- Clamps a rubber flap along one edge, over a water inlet in a pool robot's floor. The rest of the flap must swing up freely and fall shut by its own weight.
- Datum: the inlet's flat top, height 0; x across the flap, y along it.
- Flap: 1.5 mm rubber, lying on that top. It hinges at x 97 and is clamped from there to x 106, where the top ends. It is 158 mm long, y -34 to 124.
- Three 6 mm holes in the flap at x 101.5, y -15, 45 and 105. Under them are holes for 3.5 mm screws with 6.6 mm heads.
- The rubber should be squeezed by about a fifth, however hard the screws are driven.
- Under water, with grit and leaves passing.
- 40,000 a year.

The squeeze must not depend on the screwdriver, so the bar carries its own stops. Three collars, 5.9 mm across, pass through the flap's holes and land on the inlet's top. They stand 1.2 mm proud of the bar's two ribs, against 1.5 mm of rubber, which gives the 20 % asked for. They also locate the flap.

The bar is 9 mm wide, from the hinge line to the edge of the top. Its straight inner edge is the line on which the flap bends. It is 154 mm long and so stops 2 mm short of the flap at each end. The screws are 60 mm apart, and 3 mm of ABS is too limp to keep the pressure up between them. Squeezed by a fifth, a band of 60 Shore A rubber so wide and thin pushes back with about 1.4 MPa if its faces slip freely and up to about 7 MPa if they grip, or 12.6 to 63 N on each mm of a bar with a flat underside. Even held fast at both screws, such a bar would bow under the least of that by 12.6 x 60^4 / (384 x 2300 x 20.25) = 9.1 mm, and the whole squeeze is only 0.3 mm. The rubber would get its 20 % only at the screws, and hardly any from some 20 mm away. A stiffer bar alone won't do, as the middle screw might have to hold 63 x 68 = 4300 N, and its thread in ABS strips at some 1000 N. So the underside is sunk by 0.5 mm, all but the collars and a rib 1 mm wide along each long edge, and only the ribs squeeze the rubber; they take about 2.5 N on each mm apiece, 5 N together, and the middle screw holds 5 x 68 = 340 N. The floor's designer is asked for three things: a strip of 316 stainless steel 4 mm thick, with the bar's outline and holes, on top of the bar and under the screws' heads; screws 16 mm long, which reach 7.8 mm into the floor; and an inlet top that stays flat under the same 5 N on each mm. The strip then bows by 5 x 60^4 / (185 x 193000 x 48) = 0.04 mm, which leaves at least 17 % under the ribs everywhere between the screws. The holes are 3.9 mm, clear of the screws. The strip weighs 43 g, or 38 g in water, which the robot's trim must count.

It is moulded in ABS, because the collars and ribs then come with the bar; the steel strip alone would need three loose sleeves. The ends have rounded corners, so that leaves slide off.

CAD program (build123d, mm):

```python
"""Flap bar. The inlet's top, which is height 0 in the brief, lies at z = 34 here."""

from functools import cache
from math import radians, tan
from build123d import *

DRAFT = 1.0
RIB_DRAFT = 0.6
ST35 = dict(d=3.5, head=6.6, high=2.9, pilot=2.8, clear=3.9, boss=7.2)
INLET_X, INLET_Y, INLET_TOP = (72, 106), (-35, 125), 34
FLAP_HINGE = 97
FLAP_T = 1.5
FLAP_SCREWS = [((FLAP_HINGE + INLET_X[1]) / 2, y) for y in (-15, 45, 105)]
FLAP_HOLE, BAR_Z, BAR_T = 6, INLET_TOP + 0.8 * FLAP_T, 3  # the bar's collars set the squeeze
BAR_RIB, BAR_SUNK = 1, 0.5  # only a rib along each long edge presses on the rubber; between them the underside is sunk


def lean(height, angle=DRAFT):
    """How far a drafted wall leans over that height."""
    return abs(height) * tan(radians(angle))


def peg(d, root, tip, x=0.0, y=0.0, draft=RIB_DRAFT, plane=Plane.XY):
    """A round boss, or the core pin of a hole: d across at the tip, wider toward the root."""
    base = Plane((x, y, root), x_dir=(1, 0, 0), z_dir=(0, 0, 1 if tip > root else -1))
    if not draft:
        return plane * Solid.make_cylinder(d / 2, abs(tip - root), base)
    return plane * Solid.make_cone(d / 2 + lean(tip - root, draft), d / 2, abs(tip - root), base)


@cache
def make_flap_bar():
    """Clamps a flap along its hinge, under a stainless strip 4 mm thick."""
    with BuildPart() as bar:
        with BuildSketch(Plane.XY.offset(BAR_Z)):
            with Locations(FLAP_SCREWS[1]):
                RectangleRounded(INLET_X[1] - FLAP_HINGE, INLET_Y[1] - INLET_Y[0] - 6, 2)
        extrude(amount=BAR_T)
        with BuildSketch(Plane.XY.offset(BAR_Z)):
            with Locations(FLAP_SCREWS[1]):
                Rectangle(INLET_X[1] - FLAP_HINGE - 2 * BAR_RIB, INLET_Y[1] - INLET_Y[0])
        extrude(amount=BAR_SUNK, mode=Mode.SUBTRACT)
        add([peg(FLAP_HOLE - 0.1, BAR_Z + BAR_SUNK, INLET_TOP, x, y) for x, y in FLAP_SCREWS])
        with Locations(*((x, y, BAR_Z) for x, y in FLAP_SCREWS)):
            Cylinder(ST35["clear"] / 2, 10, mode=Mode.SUBTRACT)
    return bar.part


result = make_flap_bar()
```
